Design the bracket on which one motor of a lifting drone stands.

- Datum: the point where the rotor's axis meets the axis of the arm's tube; x runs along the tube.
- Motor: its face is 56 from the datum and leans 2.5° sideways, about x. It has a pilot of 35.9 and four M5 threads on a 50 circle. The screws have 9 mm washers.
- Support: two blocks, 52 wide, at x = ±36, with M5 threads in their flanks 20.5 from the tube's axis on the motor's side.
- Plastic covers lie outside the bracket. They need M3 threads in both flanks at x = -38 and 38, 41 high, and at x = -20, 19 high.
- The same bracket serves above the tube and, turned over about the sideways axis, below it.
- Room: motor leads pass beyond x = -47.5; the opposite bracket begins at the tube's mid-plane.
- Load: 445 N of thrust either way and 22 N m of torque.
- Needed: 800 a year.

A channel over the two blocks does the job in one piece of sheet. At 800 a year I laser-cut it and bend it twice; the two bends also give the lean, as one leg is taller than the other. Milling a wedge would waste most of a billet. 5052-H32 takes a 3 mm inside radius in 3 mm sheet without cracking.

The lean turns about the middle of the web. The washers then reach 22.2 from the centre line, inside the flat, which ends at about 23.

The web has a 36.1 hole for the pilot and four of 5.5. These, and the holes in the legs, are made after bending, so the bends' tolerance doesn't shift them.

Each leg has M3 threads at x = ±38 and ±20, one more than the covers use. That symmetry lets one part serve above and below. The length of 92 stops 1.5 short of the leads, and the legs end 11 from the mid-plane.

CAD program (CadQuery, mm):

```python
"""Motor seat. A channel whose two bends give the motor its lean."""

import math
import cadquery as cq

MOTOR_LEAN, SEAT_Z = 2.5, 56
BASE_PILOT_D = 36
MOTOR_PCD = 50
BLOCK = 64
POD_BLOCK = 52
POD_BLOCK_HOLES = 41
POD_BLOCK_X = 36
SEAT_L = 92
SEAT_T = 3
SEAT_FOOT = 11
BEND_R = 3
SHELL_SCREWS = ((-38, 41), (38, 41), (-20, 19))
CLEAR = {3: 3.4, 4: 4.5, 5: 5.5, 6: 6.6}
SIDES = (1, -1)


def seat_plane():
    """The face that a motor stands on, in the pod. It leans about the middle of its seat, so that all four screws lie on the flat between the bends."""
    lean = math.radians(MOTOR_LEAN)
    return cq.Plane(origin=(0, 0, SEAT_Z), xDir=(1, 0, 0), normal=(0, math.sin(lean), math.cos(lean)))


SEAT_HOLES = [(side * x, z) for x, z in SHELL_SCREWS[1:] for side in SIDES]


def seat_top(y):
    return SEAT_Z - y * math.tan(math.radians(MOTOR_LEAN))


def seat_block(half, down):
    return (
        cq.Workplane("YZ")
        .polyline([(-half, SEAT_FOOT), (half, SEAT_FOOT), (half, seat_top(half) - down), (-half, seat_top(-half) - down)])
        .close()
        .extrude(SEAT_L / 2, both=True)
        .faces(">Z")
        .edges("|X")
        .fillet(BEND_R + SEAT_T - down)
    )


channel = seat_block(POD_BLOCK / 2 + SEAT_T, 0).cut(seat_block(POD_BLOCK / 2, SEAT_T))

motor_holes = (
    cq.Workplane(seat_plane())
    .circle(BASE_PILOT_D / 2 + 0.05)
    .extrude(-(SEAT_T + 1))
    .polarArray(MOTOR_PCD / 2, 45, 360, 4)
    .circle(CLEAR[5] / 2)
    .extrude(-(SEAT_T + 1))
)

side_holes = (
    cq.Workplane("XZ")
    .pushPoints(SEAT_HOLES)
    .circle(1.5)
    .extrude(BLOCK, both=True)
    .pushPoints([(side * POD_BLOCK_X, POD_BLOCK_HOLES / 2) for side in SIDES])
    .circle(CLEAR[5] / 2)
    .extrude(BLOCK, both=True)
)

result = channel.cut(motor_holes).cut(side_holes)
```
